- Middle gear in a three-stage wheel drive. Its larger teeth are driven at 4 to 1, and its smaller ones drive the axle at 3.83 to 1.
- Datum: the gearbox's outer floor face, z inward. Free room lies between z = 1.8 and 12.4.
- Driver: 12 teeth, module 0.6, PA6, z = 7 to 12.25, 18 mm away.
- Driven: 46 teeth, module 0.8, PA6, z = 2.4 to 7.2, 23.2 mm away.
- Both mates have 20° teeth; the driver's profile is shifted +0.3 and the driven gear's -0.3.
- It turns on a fixed 2 mm steel pin.
- The axle takes 0.17 N·m at 85 rpm, and 0.7 N·m stalled.
- 120,000 a year, two per robot.

Stalled, the gear passes on 0.7 / 3.83 = 0.18 N·m. At the small teeth's 4.8 mm radius that is 38 N. Over 4.8 mm of shared width at module 0.8, with a form factor of 0.3, the root sees about 33 MPa, which acetal bears. Acetal also runs well dry against PA6 and steel.

Both sets of teeth are moulded in one piece: 48 teeth, 4 mm wide, and 12 teeth, 5.8 mm wide. Twelve teeth would be undercut, so their profile is shifted out by 0.3 of the module; the wheel's is shifted in to match its driver.

The wheel is cored on both faces to a 1.8 mm web, to keep thick sections from sinking and pulling the teeth out of round. The bore is 2.1 mm, and the gear has 0.25 mm of end play.

CAD program (FreeCAD, mm):

```python
"""Second gear."""

import math
import FreeCAD as App
import Part
from FreeCAD import Vector

WHEEL_GEARS = ((0.5, 12, 44), (0.6, 12, 48), (0.8, 12, 46))  # module, pinion, wheel: 56 to 1
SHIFT, BACKLASH = 0.3, 0.1
CASE_T, CASE_DEPTH = 1.8, 12.4


def polar(r, angle):
    return Vector(r * math.cos(math.radians(angle)), r * math.sin(math.radians(angle)), 0)


def tan(angle):
    return math.tan(math.radians(angle))


def plate(outline, z0, z1):
    face = Part.Face(outline)
    face.translate(Vector(0, 0, z0))
    return face.extrude(Vector(0, 0, z1 - z0))


def rod(d, z0, z1):
    return Part.makeCylinder(d / 2, z1 - z0, Vector(0, 0, z0))


def lead_in(d, mouth):
    """The chamfer at the mouth of a hole that runs up."""
    return Part.makeCone(d / 2 + 0.45, d / 2 - 0.1, 0.55, Vector(0, 0, mouth - 0.1))


def teeth(module, count, pinion):
    """Involute teeth. A pinion is shifted out and has a tooth on +x; a wheel is shifted in and has a gap there."""
    shift, pitch_r = SHIFT if pinion else -SHIFT, module * count / 2
    base, root, tip = pitch_r * math.cos(math.radians(20)), pitch_r + module * (shift - 1.25), pitch_r + module * (shift + 1)

    def involute(r):
        return math.sqrt(max((r / base) ** 2 - 1, 0)) - math.acos(min(base / r, 1))

    def half(r):
        return math.degrees((module * (math.pi / 2 + 2 * shift * tan(20)) - BACKLASH / 2) / (2 * pitch_r) + involute(pitch_r) - involute(r))

    flank = (root, (max(root, base) + tip) / 2 - (0.25 * module if root < base and pinion else 0), tip)
    edges = []
    for k in range(count):
        at = (k + (0 if pinion else 0.5)) * 360 / count
        up = [polar(r, at - half(r)) for r in flank]
        down = [polar(r, at + half(r)) for r in flank[::-1]]
        edges += [
            Part.Arc(*up).toShape(),
            Part.LineSegment(up[2], down[0]).toShape(),
            Part.Arc(*down).toShape(),
            Part.LineSegment(down[2], polar(root, at + 360 / count - half(root))).toShape(),
        ]
    return Part.Wire(edges)


RIM = CASE_DEPTH


def wheel_of(gears, z0, z1, hub, web=1.8):
    """A gear wheel, cored on both faces between rim and hub."""
    module, _, count = gears
    wheel = plate(teeth(module, count, False), z0, z1)
    inner, depth = module * (count - 3.1) - 3.4, (z1 - z0 - web) / 2
    if inner > hub + 4:
        for a, b in ((z0, z0 + depth), (z1 - depth, z1)):
            wheel = wheel.cut(rod(inner, a, b).cut(rod(hub, a, b)))
    return wheel


def pinion_of(gears, z0, z1):
    return plate(teeth(gears[0], gears[1], True), z0, z1)


def make_second_gear():
    gear = wheel_of(WHEEL_GEARS[1], 7.7, 11.7, 12.4)
    gear = gear.fuse(pinion_of(WHEEL_GEARS[2], CASE_T + 0.1, 7.7))
    gear = gear.fuse(rod(5, 11, RIM - 0.15)).removeSplitter()
    return gear.cut(rod(2.1, 0, 15)).cut(lead_in(2.1, CASE_T + 0.1))


result = make_second_gear()
Part.show(result)
```
